Design the half of a 54 mm battery ball that holds the cell. Depths are from the seam plane into this half; x points to the power key.

- Cell: pouch, 32 (x) x 25 x 8 mm, on 1 mm foam tape, its near face at 4.1 mm. A 2 mm foam cushion is squeezed into the 1.4 mm between cell and board. The cell's lead, three 0.9 mm cores side by side, leaves the +x end at y = -7 mm. The cell must not shift in a drop or meet a sharp point.
- Board: 1 mm thick, far face at 2.7 mm. Two 2.2 x 6.5 mm screws at y = ±17.5 mm come through the other half and the board, and close the ball.
- Key on +x, centred on the seam: 9.7 mm body, 11.8 mm flange, 0.9 mm thick, from 24.2 mm radius.
- USB on -x: a 13 mm plug recess with its floor at 24.4 mm, and a socket 8.4 mm wide that reaches 2 mm into this half.
- The other half has four grooves inside its rim, 32 degrees each, centred midway between the x and y axes, from 25 mm radius and 1.36 mm deep.

A child must not reach the cell. 40,000 a year.

A pouch cell wants broad, blunt support. A solid bed would sink and warp, so a grid of ribs at 7 mm pitch fills the dome and ends flat at 13.1 mm, under the tape. Outside the cell's outline, with 0.3 mm of play, the same ribs rise to 6 mm and become stops on all four sides. A drop presses the pouch against their ends, which are 1.1 mm wide and only 0.3 mm away. Square corners there could cut into it, so all their edges toward the cell are rounded by 0.4 mm.

The shell is ABS, injection moulded, 2 mm thick at the rim. Over a short slope the skin grows inward, to 2.5 mm from 10 mm depth on. Ribs thicken from 1.1 mm toward the skin by draft, to 1.5 mm at the crown. That is 60% of the skin, the usual limit; on 2 mm it would be 75%, and the grid would show as sink marks outside. The screw bosses' core pins reach 17 mm depth, almost to the skin: pins that ended at 14 mm would leave the bosses solid for their last 3 mm, which would sink too. The bosses' walls are still 2 mm at the foot, 80% of the skin, so a faint mark stays at each. A fine spark-eroded texture in the cavity is there to hide it. The texture starts 1 mm from the seam, where the ball's curve gives it 2 degrees of draft.

Two bosses meet the board at 2.7 mm, and 3.9 mm spigots pass through it, so the screws clamp and locate it at once.

On the seam, a flat pad carries half the key's bore and flange groove. Opposite, a 1.2 mm wall closes the USB recess except for the socket's window, so nothing can be poked at the cell.

Four lips, 1.2 mm tall, enter the other half's grooves and keep the rims flush. Every opening lies on the seam, so the core forms them without slides.

CAD program (FreeCAD, mm):

```python
"""Battery cell shell. z runs from the seam into this half; BATTERY_BOARD_Z and CELL_Z count the other way."""

import math
import FreeCAD as App
import Part
from FreeCAD import Vector

M = 8  # an ample length for cuts
DRAFT = 0.6
LEAN = math.tan(math.radians(DRAFT))
BALL_R = 27
WALL = 2
CROWN_WALL, CROWN_AT = 2.5, 10  # the thicker skin that carries the ribs and bosses, and the depth where it begins
BOARD_T = 1
LIP_T, LIP_H = 0.9, 1.2
PILOT = 1.7
BOSS_D = 5.2
SPIGOT_D = 3.9
BATTERY_BOARD_Z = -2.7
BATTERY_SCREWS = [(0, 17.5), (0, -17.5)]
CELL_L = 32
CELL_W = 25
CELL_Z = -12.1
PAD_T = 1
BED_PITCH, BED_TOP, BED_RIB, BED_ROUND, CELL_PLAY = 7, 6, 1.1, 0.4, 0.3
KEY_D = 9.6
KEY_FLANGE = 12
KEY_AT = 24.2
KEY_PAD = 23.2
USB_D = 13
USB_FLOOR = 24.4
USB_W = 8.4
O = Vector(0, 0, 0)
X = Vector(1, 0, 0)
Z = Vector(0, 0, 1)


def section(*points, y=0):
    """A face with corners (x, z), parallel to the XZ plane."""
    return Part.Face(Part.makePolygon([Vector(x, y, z) for x, z in points + points[:1]]))


def slab(reach, *points):
    """A section that extends along y by reach to both sides."""
    return section(*points, y=-reach).extrude(Vector(0, 2 * reach, 0))


def post(d, start, end, grow=-1):
    """A round boss or core pin, d across at z = start, that narrows (or grows) by the draft toward z = end."""
    height = abs(end - start)
    return Part.makeCone(d / 2, d / 2 + grow * LEAN * height, height, Vector(0, 0, start), Vector(0, 0, end - start))


def dome(r):
    """A solid half ball above z = 0."""
    return Part.makeSphere(r, O, Z, 0, 90, 360)


def rim_lips():
    """Four arcs of lip under a shell's rim."""
    r = BALL_R - WALL
    lip = section((r, 0), (r + LIP_T, 0), (r + LIP_T, -LIP_H), (r, -LIP_H)).revolve(O, Z, 30)
    return Part.makeCompound([lip.rotated(O, Z, 90 * k + 30) for k in range(4)])


def screw_bosses(points, seat, depth, r=BALL_R):
    """Bosses that hang from a shell down to a board's face at z = seat, with spigots through the board."""
    end = seat - BOARD_T - 0.8
    bosses = []
    for x, y in points:
        at = Vector(x, y, 0)
        boss = post(BOSS_D, seat, r, grow=1).translated(at).common(dome(r - WALL / 2))
        boss = boss.fuse(post(SPIGOT_D, seat, end).translated(at))
        bosses.append(boss.cut(post(PILOT + 0.05, end, end + depth).translated(at)))
    return Part.makeCompound(bosses)


def seam_pads():
    """A flat pad on +x for the key's groove, and one on -x that walls off the USB recess."""
    pad = dome(BALL_R - WALL / 2).common(
        slab(BALL_R, (KEY_PAD, 0), (BALL_R, 0), (BALL_R, BALL_R), (KEY_PAD - BALL_R * LEAN, BALL_R)))
    return Part.makeCompound([pad, pad.mirror(O, X)])


def key_and_usb_openings(window):
    """On the seam: the key's bore and groove on +x; on -x the recess for a micro USB plug, with this half's share of the socket's window."""
    recess = Part.makeCylinder(USB_D / 2, M, Vector(-BALL_R + M / 2, 0, 0), Vector(-1, 0, 0))
    recess = recess.common(
        slab(M, (-USB_FLOOR, 0), (-USB_FLOOR - M * LEAN, M), (-BALL_R - 1, M), (-BALL_R - 1, 0)))
    outline = [(KEY_PAD - 1, 0), (KEY_PAD - 1, KEY_D / 2), (KEY_AT, KEY_D / 2), (KEY_AT + 0.05, KEY_FLANGE / 2),
               (KEY_AT + 0.85, KEY_FLANGE / 2), (KEY_AT + 0.9, KEY_D / 2), (BALL_R + 1, KEY_D / 2), (BALL_R + 1, 0),
               (KEY_PAD - 1, 0)]
    key = Part.Face(Part.makePolygon([Vector(x, y, 0) for x, y in outline])).revolve(O, X, 360)
    socket = Part.makeBox(4, USB_W, window, Vector(-USB_FLOOR - 2, -USB_W / 2, 0))
    return key.multiFuse([recess, socket])


def rib(at, top, slim=0):
    """A rib along y that begins at z = top and thickens by the draft toward the skin."""
    half, root = (BED_RIB / 2 - slim + (z - BED_TOP) * LEAN for z in (top, BALL_R))
    return slab(BALL_R, (at - half, top), (at + half, top), (at + root, BALL_R), (at - root, BALL_R))


floor = PAD_T - CELL_Z  # the tape lies on the ribs here
crown = math.sqrt((BALL_R - CROWN_WALL) ** 2 - CROWN_AT**2)

# a rib's end beside the cell, which lies at -x; it is a hair slimmer than the rib that it stands on
stop = rib(0, BED_TOP, slim=0.01).rotated(O, Z, 90)
stop = stop.common(slab(M, (floor * LEAN, 0), (2 * M, 0), (2 * M, 2 * floor), (-floor * LEAN, 2 * floor)))
end_face = min(stop.Faces, key=lambda f: f.CenterOfMass.x)
stop = stop.makeFillet(BED_ROUND, end_face.Edges)  # the pouch meets no sharp edge

# a grid of ribs under the cell, which rise as stops on its four sides
ribs = []
for count, side, turn in ((5, CELL_W / 2, 90), (4, CELL_L / 2, 0)):
    for at in [(k - (count - 1) / 2) * BED_PITCH for k in range(count)]:
        ribs.append(rib(at, floor).rotated(O, Z, 90 - turn))
        for angle in (turn, turn + 180):
            ribs.append(stop.translated(Vector(side + CELL_PLAY, at, 0)).rotated(O, Z, angle))
bed = ribs[0].multiFuse(ribs[1:]).common(dome(BALL_R - WALL / 2)).removeSplitter()

# the room narrows over a short slope to the thicker skin; the seams of both lie under the middle rib
slope = Part.makeCone(crown + CROWN_AT + 1, crown - 1, CROWN_AT + 2, Vector(0, 0, -1)).rotated(O, Z, 90)
room = dome(BALL_R - WALL).common(slope)
room = room.fuse(dome(BALL_R - CROWN_WALL).rotated(O, Z, 90))

shell = dome(BALL_R).cut(room)  # its cavity has a fine texture from z = 1 on
for part in (seam_pads(), rim_lips(), bed):
    shell = shell.fuse(part).removeSplitter()
for x, y in BATTERY_SCREWS:  # clears the middle rib out of the bosses' bores
    shell = shell.cut(Part.makeCylinder(PILOT / 2 + 0.2, 17.5, Vector(x, y, 0)))
shell = shell.fuse(screw_bosses(BATTERY_SCREWS, -BATTERY_BOARD_Z, 16.1))  # the core pins reach z = 17
shell = shell.cut(key_and_usb_openings(0.3 - BATTERY_BOARD_Z - BOARD_T))

result = shell.removeSplitter()
Part.show(result)
```
